We need the layer that lies against the wearer's hip inside a support belt. It is sewn to the inner face of a spacer-fabric pad, and a tape binds the two together round the edge. The pad is 84 mm high with 24 mm corner radii. Seen from above, its inner face runs 25 mm straight, a quarter turn of 84 mm radius, 55 mm straight, another quarter turn, and 25 mm straight. Each hip takes about 55 N downward: 40 N from the supported arm and the rest from the device's own weight. Expect sweat all day and regular washing. Two go into each unit, 200 a year.

The layer has to spread a modest load and stay comfortable when damp, so I use mesh-faced foam, 4 mm thick. It is cut flat and shaped over a form.

Its height and 24 mm corners match the pad, so one binding can close both edges. Its length cannot match. The foam lies inside the pad, with its middle at a radius of 82 mm, and measures 105 + π × 82 = 363 mm along the middle. A piece cut to the pad's own length would pucker in the two bends.

Over 84 × 363 mm, 55 N is a shear of only 1.8 kPa, so the foam needs no stiffer layer.

CAD program (build123d, mm):

```python
"""Hip liner. The origin is in the middle of its rear end: x runs along its height, y points away from the wearer, and z runs toward the first bend."""

import math
from build123d import *

PLY_T = 4
HIP_X = 125
BALL_R, SOCKET_AT = 110, 30  # the device's ball joint stands this far from the centre of the belt's rear bend, at this angle
BELT_R, BELT_SIDE = 80, 55  # inside corner radius and straight flank
HIP_PAD_H, HIP_PAD_FROM, HIP_PAD_CORNER = 84, 45, 24
BELT_X = HIP_X - BALL_R * math.sin(math.radians(SOCKET_AT))
BELT_OUT = BELT_R + 2 * PLY_T


def cos(degrees):
    return math.cos(math.radians(degrees))


def tan(degrees):
    return math.tan(math.radians(degrees))


def stride(kind, size, radius=0, skew=0):
    """From the start of one step to its end."""
    if kind == "run":
        return Pos(0, 0, size)
    r = math.copysign(radius, size)
    if kind == "turn":
        return Pos(r, 0, 0) * Rot(0, size, 0) * Pos(-r, 0, 0)
    return Rot(0, -skew, 0) * Pos(r * math.radians(size) * tan(skew), r, 0) * Rot(-size, 0, 0) * Pos(0, -r, 0) * Rot(0, skew, 0)


def walk(steps):
    """From the start of a band to the end of these steps."""
    place = Location()
    for step in steps:
        place *= stride(*step)
    return place


def flank(radius):
    """Round one hip, from the back to the front."""
    return [("roll", -90, radius), ("run", BELT_SIDE), ("roll", -90, radius)]


HIP_LINER_MID = BELT_R + PLY_T / 2
HIP_PAD_MID = BELT_OUT - PLY_T / 2
HIP_PAD, HIP_LINER = ([("run", BELT_X - HIP_PAD_FROM), *flank(radius), ("run", BELT_X - HIP_PAD_FROM)] for radius in (HIP_PAD_MID, HIP_LINER_MID))
width = HIP_PAD_H
thick = PLY_T
steps = HIP_LINER
corners = (HIP_PAD_CORNER, HIP_PAD_CORNER)

half = width / 2
slants = [0, *(half * tan(step[3]) if len(step) > 3 else 0 for step in steps), 0]
with BuildPart() as part:
    for k, (kind, size, *bend) in enumerate(steps):
        place = walk(steps[:k])
        before, slant, after = slants[k : k + 3]
        if kind == "run":
            with BuildSketch(Plane(place * Plane.XZ.location)) as face:
                Polygon((-half, -before), (half, before), (half, size + after), (-half, size - after), align=None)
                if k == 0 and corners[0]:
                    fillet(face.vertices().sort_by(Axis.Y)[:2], corners[0])
                if k == len(steps) - 1 and corners[1]:
                    fillet(face.vertices().sort_by(Axis.Y)[-2:], corners[1])
            extrude(amount=thick / 2, both=True)
        elif slant:
            for share in range(5):
                with BuildSketch(Plane(place * stride(kind, size * share / 4, *bend) * Rot(0, -bend[1], 0))):
                    Rectangle(width / cos(bend[1]), thick)
            loft()
        else:
            r = math.copysign(bend[0], size)
            axis = Axis((r, 0, 0), (0, r, 0)) if kind == "turn" else Axis((0, r, 0), (-r, 0, 0))
            with BuildSketch(Plane(place)):
                Rectangle(width, thick)
            revolve(axis=axis.located(place), revolution_arc=abs(size))

result = part.part
```
